This arm carries the fixed electrode of a spot welding gun and brings it the weld current, 12 kA in short pulses. Datum: where the caps meet, with x along the push, away from the moving cap, and z toward the gun's frame.

**Frame:** two cheeks 60 mm apart, with a 10 mm insulator on each side of the arm. Four bolts at x = −286 and −212, z = 302 and 370 pass in insulating bushes of 21.96 mm, which also locate it.

**Electrode holder:** a copper shank, 31.96 mm, 60 long, along z at x = 50, its shoulder at z = 90. It must come out for repair.

**Bus bar:** on an end face at x = −318, two M8 at z = 328 and 350.

**Water hoses:** two of 8 mm to the holder, one along each face. Each lies in three P-clips, at x = −143, −68 and 38, z = 412, 402 and 328, with an M5 screw 12 mm from the hose's middle, toward the arm's back. Both end on the same side of the holder, so one crosses through the arm at x = 50, z = 218.

**Sling:** a 12 mm hole at x = 96, z = 322.

Panels enter up to z = 200. Push is 5 kN at most, and the arm should spread by less than 1 mm. Spatter and water. 400 a year.

The gap leaves exactly 40 mm of thickness, so stiffness has to come from depth. The upper leg is at least 144 mm deep. The front leg is about 133 in its middle and narrows toward the nose. At 5 kN I work out some 0.5 mm of spread, 0.3 of it from the upper leg.

Stress is low. Through the first pair of bolt holes it is 5,000 × 376 × 94 / 1.13 × 10⁷ = 16 MPa, plus 1 of direct pull.

Aluminium conducts, and 40 × 144 mm carries 12 kA at 2 A/mm², so no separate conductor runs along the arm. 7075-T6 keeps threads and the clamp sound. The blank is plasma-cut from plate with stock, then milled all round.

In the plane where the caps meet, the throat is clear to about z = 245, where the 105 mm corner radius crosses it. The holder sits in a 32 mm bore in the nose. A 2 mm slit on the throat side lets two sunk M8 screws close the nose on it, for grip and contact, and release it again.

The slit is drawn for a 100 mm saw. Its axis stops at x = −11, z = 128, which leaves 21 mm to the nose for the collars. An 80 mm saw that cuts just as deep stops with its axis 11 mm from the nose, and its 22 mm bore alone takes up that room, so no collar fits.

CAD program (build123d, mm):

```python
"""C arm. Its nose is slit, and two screws draw it shut on the fixed holder.

The axes run as in the brief, but its datum, where the caps meet, is at x = 1078, z = -188 here.
"""

import math
from typing import NamedTuple
from build123d import *

PITCH = {3: 0.5, 4: 0.7, 5: 0.8, 6: 1, 8: 1.25, 10: 1.5, 12: 1.75, 16: 2, 20: 2.5}
CLEARANCE = {3: 3.4, 4: 4.5, 5: 5.5, 6: 6.6, 8: 9, 10: 11, 12: 13.5, 16: 17.5, 20: 22}
COUNTERBORE = {5: 10, 6: 11, 8: 15, 10: 18, 12: 20, 16: 26}


class Screws(NamedTuple):
    """A set of like screws. Their heads bear on seat, whose normal points to the heads; grip is what they clamp."""

    seat: Plane
    spots: list
    d: float
    grip: float
    length: float
    standard: str = "ISO4762"

    @property
    def size(self):
        return f"{self.standard} M{self.d}x{self.length}"

    @property
    def floor(self):
        return self.length + 3 * PITCH[self.d]

    def points(self, z=0):
        return [self.seat.from_local_coords((x, y, z)) for x, y in self.spots]

    def planes(self):
        return [Plane(point, self.seat.x_dir, self.seat.z_dir) for point in self.points()]

    def within(self, place):
        """The same screws, in the coordinates of a piece that stands on the plane place."""
        return self._replace(seat=Plane(place.location.inverse() * self.seat.location))

    def on(self, place):
        return self._replace(seat=Plane(place.location * self.seat.location))


def grid(xs, ys):
    return [(x, y) for x in xs for y in ys]


def under(z, x=0, y=0):
    return Plane((x, y, z), (1, 0, 0), (0, 0, -1))


def near(y, x=0, z=0):
    return Plane((x, y, z), (1, 0, 0), (0, -1, 0))


def rear(x, y=0, z=0):
    return Plane((x, y, z), (0, -1, 0), (-1, 0, 0))


LEAD_IN = 0.5
HOSE_D = 8
CLIP_WALL, CLIP_TAB = 2, 1.6  # of a rubber-lined P-clip
C_ARM_T, C_ARM_HEEL = 40, 760
C_ARM = [(C_ARM_HEEL, 94, 8), (912, 94, 20), (940, 118, 30), (1092, 112, 105), (1088, -98, 4), (1172, -98, 4), (1184, -66, 40), (1226, 0, 60), (1222, 130, 120), (1180, 264, 75), (880, 262, 300), (C_ARM_HEEL, 244, 25)]
C_BOLT_SPOTS = grid((792, 866), (114, 182))
C_BUSH = (16.5, 22, 40)
FIXED_X = 1128
FIXED_SHANK = (32, 60)
FIXED_END = -210
NOSE_Z = -98
SLIT, SLIT_SAW, NOSE_SUNK = 2, (100, 1067, -60), 8  # through the throat side of the nose; the saw's diameter, and x and z where its axis stops, with room for the collars
NOSE_SCREWS = Screws(near(NOSE_SUNK - C_ARM_T / 2), [(1100, -85), (1100, -60)], 8, (C_ARM_T + SLIT) / 2 - NOSE_SUNK, 30)
HOSE_HOLE, SLING_HOLE = (FIXED_X, 30, 20), (1174, 134, 12)  # x, z, across
HOSE_CLIP, HOSE_RUN = (HOSE_D, 12, 5), [(935, 224, -4), (1010, 214, -12), (1116, 140, -62)]  # x, z and slope of the hose at each clip
BUS_T = 10
C_BUS_SCREWS = Screws(rear(C_ARM_HEEL - BUS_T), [(0, 140), (0, 162)], 8, BUS_T, 25)


def clip_middle(d, wide, screw):
    """Where the cable lies in a P-clip: beside its screw, and above its seat."""
    return d / 2 + CLIP_WALL + screw + 1, d / 2 + CLIP_WALL


def hose_clip(side, x, z, slope):
    """On the C arm's near (-1) or far (1) face, its screw toward the arm's back."""
    beside = Vector(0, 0, 1).rotate(Axis.Y, -slope)
    return Plane(Vector(x, side * C_ARM_T / 2, z) + beside * clip_middle(*HOSE_CLIP)[0], -beside, (0, side, 0))


HOSE_CLIPS = [hose_clip(side, *at) for side in (-1, 1) for at in HOSE_RUN]
HOSE_CLIP_SCREWS = [Screws(at.offset(CLIP_TAB), [(0, 0)], HOSE_CLIP[2], CLIP_TAB, 10, "ISO7380") for at in HOSE_CLIPS]


def cut(*shapes):
    add([solid for shape in shapes for solid in (shape if isinstance(shape, list) else [shape])], mode=Mode.SUBTRACT)


def rod(plane, d, start, end):
    return Solid.make_cylinder(d / 2, abs(end - start), plane.offset(min(start, end)))


def seat(plane, d, depth, above=1):
    """A bore into the face plane, with a lead-in at its mouth."""
    return turned(plane, [(0, -depth), (d, -depth), (d, -LEAD_IN), (d + 2 * LEAD_IN, 0), (d + 2 * LEAD_IN, above), (0, above)])


def clearance(screws, sunk=0):
    holes = [rod(plane, CLEARANCE[screws.d], 1, -screws.grip - 1) for plane in screws.planes()]
    return holes + [rod(plane, COUNTERBORE[screws.d], 0, sunk) for plane in screws.planes() if sunk]


def tapped(screws, through=0):
    return [rod(plane, screws.d, 1 - screws.grip, -screws.grip - through - 1 if through else -screws.floor) for plane in screws.planes()]


def rounded(corners):
    """A polygon of (x, y) corners; a third number rounds that corner."""
    with BuildSketch() as outline:
        Polygon(*[corner[:2] for corner in corners], align=None)
        for x, y, *radius in corners:
            if radius and radius[0]:
                fillet(outline.vertices().sort_by_distance((x, y, 0))[0], radius[0])
    face = outline.face()
    return face if face.normal_at().Z > 0 else -face


def belt(circles):
    """The outline of a belt that runs anticlockwise round (x, y, radius) circles; a negative radius is a hollow."""
    runs, edges = [], []
    for (x0, y0, r0), (x1, y1, r1) in zip(circles, circles[1:] + circles[:1]):
        way = math.atan2(y1 - y0, x1 - x0) + math.asin((r0 - r1) / math.hypot(x1 - x0, y1 - y0))
        out = Vector(math.sin(way), -math.cos(way))
        runs.append((Vector(x0, y0) + out * r0, Vector(x1, y1) + out * r1))
    for (start, end), (onward, _) in zip(runs, runs[1:] + runs[:1]):
        edges += [Edge.make_line(start, end), Edge.make_tangent_arc(end, end - start, onward)]
    return Face(Wire(edges))


def turned(plane, profile):
    """A body of revolution about the normal of plane, from (diameter, height) corners."""
    with BuildPart() as body:
        revolve(Plane(plane.origin, plane.x_dir, -plane.y_dir) * rounded([(d / 2, *rest) for d, *rest in profile]), Axis(plane.origin, plane.z_dir))
    return body.part.solid()


saw, x, z = SLIT_SAW
with BuildPart() as arm:
    extrude(near(C_ARM_T / 2) * rounded(C_ARM), C_ARM_T)
    cut([rod(near(0, *spot), C_BUSH[1], -C_ARM_T, C_ARM_T) for spot in C_BOLT_SPOTS], [rod(near(0, *spot), d, -C_ARM_T, C_ARM_T) for *spot, d in (HOSE_HOLE, SLING_HOLE)])
    cut(seat(under(NOSE_Z, FIXED_X), *FIXED_SHANK), *[tapped(screws) for screws in HOSE_CLIP_SCREWS])
    extrude(near(SLIT / 2) * belt([(x, z, saw / 2), (x, FIXED_END, saw / 2)]), SLIT, mode=Mode.SUBTRACT)
    cut(tapped(C_BUS_SCREWS), clearance(NOSE_SCREWS._replace(grip=NOSE_SCREWS.grip - SLIT), NOSE_SUNK), tapped(NOSE_SCREWS, C_ARM_T / 2))

result = arm.part
```
